Two pads per robot end the shoulder's swing, so 3,000 a year. A steel pin of Ø10 runs in an arc-shaped groove of an aluminium arm, on a 53 mm radius. The groove is 11 mm wide and 18 mm deep, with round ends; the pin reaches 17 mm into it.

Each pad sits in one end. From the centre of that round end, the pin's axis must come to rest 7.5 mm away. The floor has a 4 mm hole at this centre, through 4 mm of metal.

The drive can push with 200 Nm, and the pad should bear that again and again without lasting harm. It must stay put when the arm is upside down, yet a technician should be able to pull it out through a slot 11 mm wide and 16.5 mm long.

The pin presses with 200 Nm / 53 mm = 3.8 kN. The pad's hollow face is 8.4 mm wide, and spread over 8.4 x 17 mm that is 26 MPa, too much for soft rubber, so I use a hard urethane, TPU of 74 Shore D, injection moulded.

The back is round and fills the groove's end, which supports it all round. The front is hollowed to 5.45 mm radius, so the pin, 5 mm in radius, beds into it and doesn't meet a flat on one line. The hollow's deepest point lies 2.5 mm from the end's centre, which puts the pin's axis at 7.5 mm. Almost 8 mm of urethane then lies behind the pin.

The pad is as deep as the groove, with 0.6° of draft. A peg 3 mm long, 0.1 mm oversize at its root, grips the floor hole. The pad is under 10 mm long and comes out through the slot.

The part in CadQuery (millimetres):

```python
"""J2 stop pad. Urethane, 74 Shore D. Its round end fills the end of the stop groove, its hollow face takes the dowel, and its peg sticks in the groove's floor."""

import math
import cadquery as cq

STOP_D = 10
STOP_REACH = 17
STOP_PAD = 2.5  # from its face to the centre of its round end
STOP_PLAY = 0.5
PAD_PEG = (4, 3)
PAD_GRIP = 0.1
PAD_HORN = 2

width = STOP_D + 2 * STOP_PLAY
depth = STOP_REACH + 2 * STOP_PLAY
radius = (width - PAD_GRIP) / 2
horn_x = STOP_PAD + PAD_HORN
horn_y = math.sqrt(radius**2 - (radius - PAD_HORN) ** 2)

pad = (
    cq.Workplane("XY")
    .moveTo(0, -radius)
    .lineTo(horn_x, -radius)
    .lineTo(horn_x, -horn_y)
    .threePointArc((STOP_PAD, 0), (horn_x, horn_y))
    .lineTo(horn_x, radius)
    .lineTo(0, radius)
    .threePointArc((-radius, 0), (0, -radius))
    .close()
    .extrude(depth, taper=0.6)
)
peg = cq.Solid.makeCone((PAD_PEG[0] + PAD_GRIP) / 2, PAD_PEG[0] / 2, PAD_PEG[1], cq.Vector(0, 0, 0), cq.Vector(0, 0, -1))

result = pad.union(cq.Workplane(obj=peg))
```
